By hand, this bolt opens and closes the side of a pulley block, and it passes 19.6 kN in shear from a spool into the swinging side plate, four times that before anything breaks. From the seat under its head, it runs through 20.5 mm bores in a fixed plate (3 to 9 mm), the spool (9 to 48.7) and the swinging plate (49 to 55, bearing from 49.75 to 54.25), then a nut with a 22 mm recess to 59 mm and an M20 x 2.5 thread to 71. A snap ring of 1.4 mm wire, 21.9 mm across when free, travels on it from that recess and must stay out of the thread; a 1.6 mm wire clip locks it outside the nut. A separate head, bored 18 mm and 20 mm long, is welded on behind the seat. Outdoors; 4,000 a year.

Only plain shank may carry the shear, so the 20 mm diameter runs unbroken to 54.5 mm, past the swinging plate's bearing. Shear is 19,620 / 314 = 62 MPa, and bending on the 4.6 mm lever from the spool's bore at least 115. The material is 42CrMo4, turned from bright bar, then quenched and tempered after the head is welded on with preheat.

Next comes the ring's groove, 2.2 mm wide and 16.4 mm at the root, deep enough for the ring to squeeze to 20.5 mm. A 1 mm land pushes the ring all round and keeps it from winding into the thread. Then follow a 3 mm relief and the thread, from 60.7 to 70 mm.

The tip is reduced to 13 mm, with a 2 mm hole for the clip at 74 mm, clear of the nut. Behind the seat a 17.9 mm spigot fits the head, with a 5 mm chamfer for the weld.

The model, in CadQuery:

```python
"""Hook bolt."""

import cadquery as cq

THREAD_D = 20
PLATE_T, GAP = 6, 40
OUTSIDE = GAP / 2 + PLATE_T
WASHER_T = 3
GROOVE_R = 1
BOLT_X = -OUTSIDE - WASHER_T
BOLT_L, TIP_D, TIP_L, TIP_CHAMFER = 79, 13, 9, 1
PLAIN_L = OUTSIDE - 0.5 - BOLT_X  # the plain shank reaches through both plates
RING_GROOVE_W, RING_GROOVE_D = 2.2, 16.4  # outside the swing plate and clear of the load
LAND_AT, LAND_W = PLAIN_L + RING_GROOVE_W, 1  # a plain land pushes the C-ring all round and keeps it out of the thread
BOLT_RELIEF_W = 3  # as deep as the ring's groove
THREAD_AT, BOLT_CHAMFER = LAND_AT + LAND_W + BOLT_RELIEF_W, 1.8  # the thread only draws the plates together
HEAD_H = 20
SPIGOT_D = 17.9
WELD_CHAMFER = 5
CLIP_AT = 74
CLIP_HOLE = 2


def groove(z, width, root_d, radius):
    """The ring that a round-nosed tool cuts out of a shaft."""
    profile = (
        cq.Sketch()
        .push([(root_d / 2 + 5, z)])
        .rect(10, width)
        .reset()
        .vertices()
        .fillet(radius)
    )
    return cq.Workplane("XZ").placeSketch(profile).revolve(360, (0, 0, 0), (0, 1, 0))


bolt = (
    cq.Workplane("XY")
    .circle(THREAD_D / 2)
    .extrude(BOLT_L - TIP_L)
    .faces(">Z")
    .edges()
    .chamfer(BOLT_CHAMFER)
    .faces(">Z")
    .workplane()
    .circle(TIP_D / 2)
    .extrude(TIP_L)
    .faces(">Z")
    .edges()
    .chamfer(TIP_CHAMFER)
    .faces("<Z")
    .workplane()
    .circle(SPIGOT_D / 2)
    .extrude(HEAD_H)
    .faces("<Z")
    .edges()
    .chamfer(WELD_CHAMFER)
)
for end, width in ((LAND_AT, RING_GROOVE_W), (THREAD_AT, BOLT_RELIEF_W)):
    bolt = bolt.cut(groove(end - width / 2, width, RING_GROOVE_D, GROOVE_R))
bolt = bolt.cut(
    cq.Workplane("YZ", origin=(0, 0, CLIP_AT))
    .circle(CLIP_HOLE / 2)
    .extrude(THREAD_D / 2, both=True)
)

result = bolt
```
